Job: hold the outer ring of a ball bearing in an aluminium fork. The datum is the fork's machined side face.

- Bearing 60 × 78 × 10 mm, in a bore of 77.97 mm. Its outer face lies 2 mm below the datum. The outer ring begins at 66.4 mm diameter; the inner ring and the bearing's seal must not be touched.
- The ring must be clamped firmly, also with normal tolerances on its depth.
- Fork: six M4 threads on a 91 mm circle.
- A pivot with screw heads out to 59 mm diameter turns inside.
- A cover's gasket leaves a round room of 102 mm.
- A belt runs across, 11.5 mm above the datum.
- Axial load: about 230 N, from the inner ring sliding on its pivot.
- Dry, closed room; 400 pieces a year.

The clamp force must land on the bearing and not on the fork's face. So the ring has a spigot that meets the bearing 0.2 mm before the flange would seat. The bearing may be 0.15 mm narrower than 10 mm, which leaves only 0.05 mm of that gap. General tolerances, ±0.2 mm on the seat's depth and ±0.1 mm on the spigot, could then leave the ring 0.25 mm loose. So the drawings must hold the seat's depth to 12 mm +0/−0.05, and the spigot's length under the flange to 2.2 mm +0.05/−0, which boring and turning do easily. The gap then stays between 0.05 and 0.3 mm. Even at 0.05 mm, it takes over 1 kN on the bearing to bend the flange's rim down to the fork, well above the 230 N.

It is turned from C45, which keeps a thin flange stiff. The flange is 100 mm across and 4 mm thick, inside the 102 mm room. The spigot is 77.8 mm across, loose in the bearing's bore, as it need not centre anything. Its end reaches 2 mm below the datum.

The bore is 74 mm. That leaves a narrow land on the outer ring and stays well clear of the bearing's seal and of the turning screw heads.

Six M4 cap screws hold it. Their heads end 8.2 mm above the datum, 3.3 mm under the belt. The 230 N axial load is under 40 N for each.

CAD program (CadQuery, mm):

```python
"""Bearing retainer."""

import cadquery as cq

CLEAR = {3: 3.4, 4: 4.5, 5: 5.5, 6: 6.6, 8: 9, 10: 11, 12: 13.5, 16: 17.5}

HOUSE_X = 62
FORK_BEARING = (60, 78, 10)
FORK_BEARING_X = 50
RETAINER_D, RETAINER_BORE, RETAINER_T, RETAINER_GAP = 100, 74, 4, 0.2  # its spigot bears on the outer ring before its flange seats


def retainer_profile():
    """Its outside, from the spigot's end."""
    spigot, end = FORK_BEARING[1] / 2 - 0.1, FORK_BEARING_X + FORK_BEARING[2] - HOUSE_X
    return [
        (spigot - 0.3, end),
        (spigot, end + 0.3),
        (spigot, RETAINER_GAP),
        (RETAINER_D / 2, RETAINER_GAP),
        (RETAINER_D / 2, RETAINER_T + RETAINER_GAP),
    ]


def make_bearing_retainer():
    outside = retainer_profile()
    return (
        cq.Workplane("XZ")
        .polyline([(RETAINER_BORE / 2, outside[0][1]), *outside, (RETAINER_BORE / 2, outside[-1][1])])
        .close()
        .revolve(360, (0, 0), (0, 1))
        .faces(">Z")
        .workplane(origin=(0, 0, 0))
        .polarArray(91 / 2, 30, 360, 6)
        .hole(CLEAR[4])
    )


result = make_bearing_retainer()
```
